- Floor of a two-module surge protector: grips a 35 mm rail and seats all metal parts of the base. 100,000 a year.
- Datum: middle of the base; heights from the foot's underside. Rail front at 5.5 mm, lips 1 mm thick.
- One rail lip needs a fixed catch. At the other slides a latch, 12 × 3.3 mm, underside at 1.9, travel 2.5, with a spring of up to 21 N.
- Four line bars, 4.8 wide, at ±4.4 and ±13.2: feet at height 8, tongues at 24. Their cages, 6.8 wide and 8 long, stand 35 mm from the middle.
- At the latch end, a PE plate 3 mm thick with its top at 9.5, and a cage 11.6 wide, 35 mm from the middle and, seen from that end, 9 mm to the right.
- Sockets for the plug-in blades, 5 mm wide, stand on the feet of the line bars and on the PE plate, 18.9 mm from the middle.
- A shell drops over it: inside 34.2 × 86.2 mm, bay floor underside at 21.5, three windows 4.4 mm wide in each flank.
- Live poles keep 6.3 mm apart along surfaces. Driver thrust: 100 N. Air: −40 to 85 °C.

The terminals are loaded from above, so I make one open tray with upright walls that a mould can release. Flame-retardant PA6-GF30 is stiff enough for the hooks and the driver's thrust.

- The deck is 1.5 mm thick, but 1 mm where the PE plate is let into it, and the feet are cored from below to keep the walls even.
- Two fixed hooks reach 1.6 mm under the rail's lip and leave a 1.15 mm slot for its 1 mm thickness.
- Cages 6.8 mm wide at 8.8 mm pitch leave 2 mm between them. The partitions there are 1.9 mm at the root. Between the sockets they are 1.3 mm and rise to the bay floor, where the shell can lap them.
- Corbels over the wire mouths carry the tongue tips, so each tongue is held at both ends against the driver.
- A nub in the latch trough seats the spring and stops the latch.
- Six barbs, 4 mm wide, stand 0.45 mm past the shell's inner face to catch its windows.

The part in CadQuery (millimetres):

```python
"""Carrier."""

import cadquery as cq

DRAFT, PLAY = 0.5, 0.2
SIDES = (-1, 1)
MODULE, END, NOSE = 18, 45, 22.5
RAIL_FLOOR, RAIL_HALF = 5.5, 17.65  # EN 60715 TH 35: recess 35.3; the foot stops at the standard 5.5
RAIL_SLOT, RAIL_GRIP = 1.15, 1.6  # EN 60715 TH 35: behind lips of 1 mm
SHOULDER = RAIL_FLOOR + 44  # DIN 43880
BAY_FLOOR, KNEE, LEDGE, HEEL = 23, 38.7, 43.5, 4
WALL = 1.5
SIDE_WALL = 0.9
END_WALL = 1.9
DECK, UNDER_BAY = RAIL_FLOOR + WALL, BAY_FLOOR - WALL
BAYS = (-MODULE / 2, MODULE / 2)
POLE_PITCH = 8.8
POLES = [(n - 1.5) * POLE_PITCH for n in range(4)]
PARTITIONS, CROSS_WALL = (-POLE_PITCH, 0, POLE_PITCH), 12
EARTH_X, TERMINAL_Y = BAYS[1], 35
SNAPS = [(-33.2, 6.8), (0, 9.4), (33.2, 6.8)]  # middle and sill of each side window
SNAP_W = 4.4
SOCKET_W = 5
SOCKET_Z = 9.5
CAGE_LENGTH, ROOF, APRON_T, CREST = 8, 4, 0.8, 0.3
CAGE_FRONT, CAGE_BACK = TERMINAL_Y + CAGE_LENGTH / 2, TERMINAL_Y - CAGE_LENGTH / 2
TOWER_BACK, TOWER_FRONT, BAY_WALL = CAGE_BACK - PLAY - WALL, END - END_WALL - 0.2, NOSE + 1.6
BAR_END = CROSS_WALL + 0.8
LINE = dict(floor=1.8, width=5.2, opening=5.5,
            bar=1.5, tongue=4.8, under=24, tip=40.6,
            shank=11, pilot=1.2, head_h=3.4)
EARTH = dict(wall=1.2, floor=2.2, width=9.2, opening=8.5, apron=6,
             bar=3, tongue=8.8, under=19.1, riser=26.6)
TERMINALS = [(x, 1, LINE) for x in POLES] + [(EARTH_X, -1, EARTH)]
APRON_XS, APRON_YS = (EARTH_X - EARTH["width"] / 2 - 0.3, EARTH_X + EARTH["width"] / 2 + 0.3), (-CAGE_FRONT - 0.1, APRON_T + 0.4 - CAGE_FRONT)
APRON_Z = EARTH["under"] - EARTH["opening"] - EARTH["apron"] - 0.4  # floor of the room for the earth cage's apron
LATCH_W = 12
LATCH_Z = 1.9
NUB = (-38.2, -36.2)


def about(middle, size):
    return middle - size / 2, middle + size / 2


def rib(xs, ys, z0, z1, draft=DRAFT):
    """An upright block that narrows from z0 to z1."""
    way = 1 if z1 > z0 else -1
    plane = cq.Plane((sum(xs) / 2, sum(ys) / 2, z0), (1, 0, 0), (0, 0, way))
    return cq.Workplane(plane).rect(abs(xs[1] - xs[0]), abs(ys[1] - ys[0])).extrude(abs(z1 - z0), taper=draft)


def profile(plane, points, span):
    """A polygon, extruded over a span along the plane's normal."""
    return cq.Workplane(plane).workplane(offset=min(span)).polyline(points).close().extrude(max(span) - min(span))


def cage_floor(size):
    return size["under"] - size["opening"]


def tongue_top(size):
    return size["under"] + size["bar"]


def cage_roof(size):
    underside = size["opening"] + size["bar"] + PLAY
    return underside, underside + ROOF


def screw_stop(size):
    """A screw that is undone too far runs off its thread before its head reaches this height."""
    return cage_floor(size) + cage_roof(size)[1] - size["pilot"] + size["shank"] + size["head_h"] + PLAY


def wire_mouth(x, end, size):
    # The wire's way through the wall before a cage; the corbels over it carry the tip of the tongue
    half, high = size["width"] / 2 + 0.05, size["opening"] - CREST
    side = [(half, 0), (half, high - 1.5), (half - 1, high - 0.5), (half - 1, high + 0.5)]
    plane = cq.Plane((x, end * END, cage_floor(size) + CREST), (end, 0, 0), (0, -end, 0))
    return (
        cq.Workplane(plane)
        .polyline(side + [(-u, v) for u, v in reversed(side)])
        .close()
        .extrude(END - CAGE_FRONT, taper=DRAFT)
    )


# Floor of the base with the rail foot and the seats of all metal parts
edge, trough, kerb = MODULE - SIDE_WALL - 0.1, LATCH_W + 2 * PLAY, POLES[-1] + SOCKET_W / 2 + PLAY
across = (-MODULE, MODULE)
carrier = rib(across, (-TOWER_FRONT, TOWER_FRONT), RAIL_FLOOR, DECK, draft=0)
# Feet, cored from below
for end in SIDES:
    carrier = carrier.union(rib(about(0, 2 * edge - 0.2), (end * RAIL_HALF, end * TOWER_FRONT), RAIL_FLOOR, 0))
    inner = 0.6 if end > 0 else trough / 2 + WALL
    for side in SIDES:
        carrier = carrier.cut(
            rib((side * inner, side * (edge - WALL)), (end * (RAIL_HALF + WALL), end * (TOWER_FRONT - WALL)), 0, RAIL_FLOOR)
        )
carrier = carrier.cut(profile("YZ", [(19.3, 0), (END, HEEL), (END, 0)], across))
carrier = carrier.cut(profile("YZ", [(-END + HEEL, 0), (-END, HEEL), (-END, 0)], across))
for side in SIDES:
    # Kerbs, posts under the bay floor and cross walls
    carrier = carrier.union(rib((side * kerb, side * MODULE), (-CAGE_BACK + 0.5, CAGE_BACK - 0.5), DECK, DECK + 7))
    carrier = carrier.union(rib((side * (edge - WALL), side * MODULE), (-CROSS_WALL, CROSS_WALL), DECK, UNDER_BAY))
    carrier = carrier.union(rib(across, about(side * CROSS_WALL, 1.3), DECK, UNDER_BAY))
carrier = carrier.union(rib((-MODULE, WALL - edge), (-TOWER_FRONT, -TOWER_BACK), DECK, DECK + 7))

# Line terminals: partitions, end walls, and rests for the contacts and cages
rest = cage_floor(LINE) - LINE["floor"]
for x in PARTITIONS:
    carrier = carrier.union(rib(about(x, 1.9), (BAY_WALL + 0.1, TOWER_FRONT), DECK, screw_stop(LINE) + 3))
    carrier = carrier.union(rib(about(x, 1.3), (CROSS_WALL, BAY_WALL + 1), DECK, UNDER_BAY))
slope = [(KNEE - 1.2, SHOULDER - WALL), (END - 3.2, LEDGE - WALL - 0.3), (END, LEDGE - WALL - 0.3), (END, SHOULDER)]
carrier = carrier.cut(profile("YZ", slope, across))
for ys in ((TOWER_BACK, CAGE_BACK - 0.1), (CAGE_FRONT + 0.1, LINE["tip"] + 1)):
    carrier = carrier.union(rib(across, ys, DECK, tongue_top(LINE) + 3))
for side in SIDES:
    carrier = carrier.union(rib((side * (kerb + 0.05), side * MODULE), (TOWER_BACK + 0.5, CAGE_FRONT + 1), DECK, rest))
carrier = carrier.union(rib(across, about(TERMINAL_Y, 1.2), DECK, rest))
for x in POLES:
    carrier = carrier.union(rib(about(x, LINE["tongue"] / 2), (CROSS_WALL, TOWER_BACK + 0.5), DECK, SOCKET_Z - LINE["bar"]))

# Earth terminal: three walls round the cage, its rest, a slot for its apron, and the bed of the PE plate
half, top = EARTH["width"] / 2 + EARTH["wall"], tongue_top(EARTH) - PLAY
carrier = carrier.union(rib((EARTH_X - half, MODULE), (0.5 - TOWER_FRONT, -CAGE_FRONT - 0.1), DECK, top))
carrier = carrier.union(rib((trough / 2, MODULE), (0.1 - CAGE_BACK, -TOWER_BACK), DECK, top))
carrier = carrier.union(rib((EARTH_X + half + 0.1, MODULE), (-CAGE_FRONT - 2, -TOWER_BACK), DECK, top + 7))
carrier = carrier.union(rib(about(EARTH_X, 1.2), (2 - CAGE_FRONT, 0.5 - CAGE_BACK), DECK, cage_floor(EARTH) - EARTH["floor"]))
carrier = carrier.cut(rib(APRON_XS, APRON_YS, DECK, APRON_Z, draft=0))
carrier = carrier.cut(rib((-kerb, kerb), (EARTH["bar"] - EARTH["riser"], 0.15 - BAR_END), DECK, SOCKET_Z - EARTH["bar"], draft=0))

# Wire mouths, and slots for the tongues
for x, end, size in TERMINALS:
    carrier = carrier.cut(wire_mouth(x, end, size))
    for ys, sill in (((CAGE_FRONT, END), size["under"]), ((TOWER_BACK - 1, CAGE_BACK + 1), cage_floor(size))):
        carrier = carrier.cut(rib(about(x, size["tongue"] + 0.5), [end * y for y in ys], tongue_top(size) + 3, sill))

# Trough of the latch, with the nub that seats its spring and stops it
carrier = carrier.cut(rib(about(0, trough + 0.1), (-END, -RAIL_HALF + 0.3), DECK + WALL, LATCH_Z))
carrier = carrier.cut(rib(about(0, trough + 0.4), (-END, 0.4 - CAGE_FRONT), 0, DECK + WALL))
carrier = carrier.union(rib(about(0, 6), NUB, LATCH_Z, LATCH_Z + 3, draft=0))
carrier = carrier.intersect(rib(about(0, 2 * edge), (-END, END), 0, SHOULDER))
for side in SIDES:
    # Fixed rail hooks, and barbs for the shell
    lip, tip = RAIL_FLOOR - RAIL_SLOT, RAIL_HALF - RAIL_GRIP
    hook = [(19, 0), (19, lip), (tip + 0.5, lip), (tip, lip - 0.5), (tip, 1.6), (tip + 0.5, 0.6), (RAIL_HALF, 0)]
    carrier = carrier.union(profile("YZ", hook, (side * (edge - 6), side * (edge - 0.3))))
    for y, sill in SNAPS:
        barb = [(edge - 1, sill + PLAY), (edge + 0.55, sill + PLAY), (edge + 0.55, sill + 0.7), (edge - 0.2, sill + 2.8), (edge - 1, sill + 2.8)]
        carrier = carrier.union(profile("XZ", [(side * x, z) for x, z in barb], about(-y, SNAP_W - 2 * PLAY)))

result = carrier
```
